Design the piston of a pneumatic gripper's oval cylinder: two R22 ends, 24 mm between their centres. Heights are from the cylinder's floor. The bore ends at 32 mm, the stroke is 14.4 mm, and both ends may stop it. Air at up to 6.5 bar acts on either side. Four spring nests, 17 mm across, stand at (±16, ±9.2) on steel seats 17.2 mm wide, whose undersides lie at 3 mm; each presses with up to 218 N. On the axis a 15 x 17 mm oblong spacer with R4 corners ends at 15.06 mm and must not turn. An M8 screw with a 13 mm head, 8 mm high, and a sealing washer 14 x 1 mm with an 8.7 mm bore clamps it with 15.6 kN. A magnet carrier with a 5 mm spigot, 7 mm long, stands at (0, 14.5). The piston also steadies the rod against side thrust. 1,500 a year.

The bore less the stroke leaves 17.56 mm of height. I mill the piston from 7075-T6 plate; light weight helps a fast stroke.

The rim stays 0.35 mm clear of the bore. A quad ring seals, and a PTFE guide band in a second groove carries the side thrust, so aluminium never rubs on aluminium.

Spring pockets 17.5 mm wide go down to 3 mm, where 2 mm of floor remains. They leave 0.9 mm of wall to the quad ring's groove and 0.6 mm to the spacer's seat, the thinnest place below the lead-in chamfers.

A boss 24 mm wide and 1 mm high stops the piston clear of the floor, so air can spread under it. A slot across the boss vents the screw's room. The screw's head is sunk 0.5 mm in a 15 mm bore. Between washer and spacer 5.6 mm of metal is clamped, at 15,600 / 94.5 = 165 MPa under the washer. The oblong seat, 2.5 mm deep, keeps the spacer from turning.

CAD program (build123d, mm):

```python
"""Piston. Origin: the face of the stop boss."""

from math import radians, tan
from build123d import *

LEAD, SMALL_LEAD = 0.5, 0.3                         # lead-in chamfers
DRILL_POINT, CHISEL = 140, 0.2
CORNERS = ((-1, 1), (1, 1), (1, -1), (-1, -1))
TONGUE_Z = 37
BORE_R = 22
BORE_FLAT = 24
FLOOR_Z = 5
STROKE = 13
WEDGE_ANGLE = 42                                    # flanks to Z of the wedge on the rod: it moves each jaw by STROKE while the piston makes TRAVEL
TRAVEL = STROKE / tan(radians(WEDGE_ANGLE))
PISTON_PLAY = 0.35                                  # only the guide band and the quad ring touch the bore
PISTON_R = BORE_R - PISTON_PLAY
PISTON_HEIGHT = TONGUE_Z - TRAVEL - FLOOR_Z         # the cylinder's two ends stop the stroke
PISTON_TOP_Z = FLOOR_Z + PISTON_HEIGHT
PISTON_BOSS, PISTON_BOSS_HEIGHT, BOSS_SLOT = 24, 1, 5
QUAD, QUAD_SQUEEZE, QUAD_GROOVE, QUAD_Z = 2.62, 0.32, 3.3, 12
QUAD_ROOT_R = BORE_R - QUAD + QUAD_SQUEEZE
BAND_THICK = 1.55
BAND_PLAY = 0.05
BAND_GROOVE, BAND_Z = 4.2, 5.5
BAND_ROOT_R = BORE_R - BAND_PLAY - BAND_THICK
SCREW_HOLE = 8.5
SCREW_BORE = 15
SCREW_BORE_DEPTH = 9.5
SPACER, SPACER_R, SPACER_SUNK = (15, 17), 4, 2.5    # oblong, like its socket for the rod: it clocks the piston to the wedge
POST_Y = 14.5
POST_SPIGOT = 5
POST_SEAT_DEPTH, POST_SEAT_DRILLED = 7.5, 8.5
SPRING_X, SPRING_Y = 16, 9.2
SPRINGS = [(sx * SPRING_X, sy * SPRING_Y) for sx, sy in CORNERS]
SPRING_POCKET = 17.5
SPRING_FLOOR_Z = 8
STAND = (Align.CENTER, Align.CENTER, Align.MIN)
HANG = (Align.CENTER, Align.CENTER, Align.MAX)


def from_jaws(z, points):
    return Locations(*[Plane((x, y, z), z_dir=(0, 0, 1)) for x, y in points])


def from_robot(z, points):
    return Locations(*[Plane((x, y, z), z_dir=(0, 0, -1)) for x, y in points])


def hole(d, depth, lead=0):
    """A hole into the current faces, with a 45 degree lead-in."""
    Cylinder(d / 2, depth, align=HANG, mode=Mode.SUBTRACT)
    if lead:
        Cone(d / 2, d / 2 + lead, lead, align=HANG, mode=Mode.SUBTRACT)


def drilled(d, depth):
    """A hole that ends in the drill's point."""
    hole(d, depth)
    with Locations((0, 0, -depth)):
        Cone(CHISEL / 2, d / 2, (d - CHISEL) / 2 / tan(radians(DRILL_POINT / 2)), align=HANG, mode=Mode.SUBTRACT)


def oval(r):
    """The cylinder's outline, or one parallel to it."""
    with BuildSketch() as s:
        SlotCenterToCenter(BORE_FLAT, 2 * r)
    return s.sketch


def oblong(length, width, r, grow=0):
    with BuildSketch() as s:
        RectangleRounded(length + 2 * grow, width + 2 * grow, r + grow)
    return s.sketch


def oblong_seat(size, r, top, depth):
    """A seat on the rod's axis that locates and clocks, with a 45 degree lead-in."""
    extrude(Pos(Z=top) * oblong(*size, r), -depth, mode=Mode.SUBTRACT)
    extrude(Pos(Z=top) * oblong(*size, r, SMALL_LEAD), -SMALL_LEAD, taper=45, mode=Mode.SUBTRACT)


with BuildPart() as p:
    extrude(Pos(Z=PISTON_BOSS_HEIGHT) * oval(PISTON_R), PISTON_HEIGHT - PISTON_BOSS_HEIGHT)
    chamfer(p.edges().filter_by(Plane.XY), LEAD)
    for z, width, root in ((QUAD_Z, QUAD_GROOVE, QUAD_ROOT_R), (BAND_Z, BAND_GROOVE, BAND_ROOT_R)):
        extrude(Pos(Z=z - width / 2) * (oval(BORE_R) - oval(root)), width, mode=Mode.SUBTRACT)
    # the boss stops the piston clear of the floor; its slot vents the screw's room
    Cylinder(PISTON_BOSS / 2, PISTON_BOSS_HEIGHT, align=STAND)
    Box(2 * PISTON_BOSS, BOSS_SLOT, PISTON_BOSS_HEIGHT, align=STAND, mode=Mode.SUBTRACT)
    with from_robot(0, [(0, 0)]):
        hole(SCREW_BORE, SCREW_BORE_DEPTH, SMALL_LEAD)
        hole(SCREW_HOLE, PISTON_HEIGHT)
    oblong_seat(SPACER, SPACER_R, PISTON_HEIGHT, SPACER_SUNK)
    with from_jaws(PISTON_HEIGHT, SPRINGS):
        hole(SPRING_POCKET, PISTON_TOP_Z - SPRING_FLOOR_Z, SMALL_LEAD)
    with from_jaws(PISTON_HEIGHT, [(0, POST_Y)]):
        hole(POST_SPIGOT, POST_SEAT_DEPTH, SMALL_LEAD)
        drilled(POST_SPIGOT - 0.2, POST_SEAT_DRILLED)

result = p.part
```
